On a tracked robot, the front idler's axle sits in a block that slides lengthwise to tension the track, and this part guides that block from above or below. Measured forwards from the front end of the track beam (a box 30 mm wide and 80 mm high), the block's middle works at 133 mm and backs up 29 mm when a track is changed; the block is 50 mm long, 28.4 mm wide and 79.4 mm high, with 3 mm chamfers along its edges. An upright M10 stud at 187 mm closes the guide, and 4 mm side plates, 70 mm high, tie the upper and lower guides together. When the robot climbs a kerb with one track, 2 kN bears on one block, up or down, amid mud and grit; four guides are needed a year.

The guide has to hold the block sideways and up or down, and reach back over the beam. A channel does both. It is laser cut from 3 mm S355 and folded.

Inside it is 30.4 mm wide. That leaves 0.2 mm each side on the beam for welding, and 1 mm each side on the block, so grit doesn't jam it. The 3 mm inner bend radius clears the block's chamfers. The lips are 17 mm high outside, so about 11 mm of straight lip guides the block, and they overlap the side plates for a weld.

The length is 237 mm: 35 mm on the beam and 202 mm ahead of it. With the side plates, two channels act as one girder. 2 kN × 133 mm over the 83 mm between their bases gives 3.2 kN in each base, or 29 MPa.

The 11 mm hole for the stud lies 15 mm from the front end and is drilled after folding.

The model, in FreeCAD:

```python
"""Take-up channel. x runs to the rear from its front end, so the track beam's front end is at x = 202; z = 0 is the outside of its base.
CHANNEL_Y and SLEEVE_Y are places along the robot, rearwards positive, where the beam's front end is at -195."""

import FreeCAD as App
import Part
from FreeCAD import Vector
import math

CLEAR = {3: 3.4, 4: 4.5, 5: 5.5, 6: 6.6, 8: 9, 10: 11}  # clearance holes, ISO 273 medium
CHANNEL_T, CHANNEL_IN, CHANNEL_H, CHANNEL_Y = 3, 30.4, 17, (-397, -160)
SLEEVE_Y = -382


def holes(shape, d, spots, top, deep):
    """Upright holes from the height top down."""
    for x, y in spots:
        shape = shape.cut(Part.makeCylinder(d / 2, deep, Vector(x, y, top - deep)))
    return shape


def profile(flat, t, height):
    """Section of a sheet with both edges folded up, flat to either side of the middle. The inner radius is t; height is taken outside."""

    def line(a, b):
        return Part.LineSegment(Vector(0, *a), Vector(0, *b)).toShape()

    def bend(a, b, side, r):
        k = r * math.sqrt(0.5)
        middle = Vector(0, side * (flat + k), 2 * t - k)
        return Part.Arc(Vector(0, *a), middle, Vector(0, *b)).toShape()

    inside, outside = flat + t, flat + 2 * t
    return Part.Face(Part.Wire([
        line((-outside, height), (-outside, 2 * t)),
        bend((-outside, 2 * t), (-flat, 0), -1, 2 * t),
        line((-flat, 0), (flat, 0)),
        bend((flat, 0), (outside, 2 * t), 1, 2 * t),
        line((outside, 2 * t), (outside, height)),
        line((outside, height), (inside, height)),
        line((inside, height), (inside, 2 * t)),
        bend((inside, 2 * t), (flat, t), 1, t),
        line((flat, t), (-flat, t)),
        bend((-flat, t), (-inside, 2 * t), -1, t),
        line((-inside, 2 * t), (-inside, height)),
        line((-inside, height), (-outside, height)),
    ]))


CHANNEL_L = CHANNEL_Y[1] - CHANNEL_Y[0]

flat = CHANNEL_IN / 2 - CHANNEL_T
channel = profile(flat, CHANNEL_T, CHANNEL_H).extrude(Vector(CHANNEL_L, 0, 0))
channel = holes(channel, CLEAR[10], [(SLEEVE_Y - CHANNEL_Y[0], 0)], CHANNEL_T, CHANNEL_T)

result = channel
Part.show(result)
```
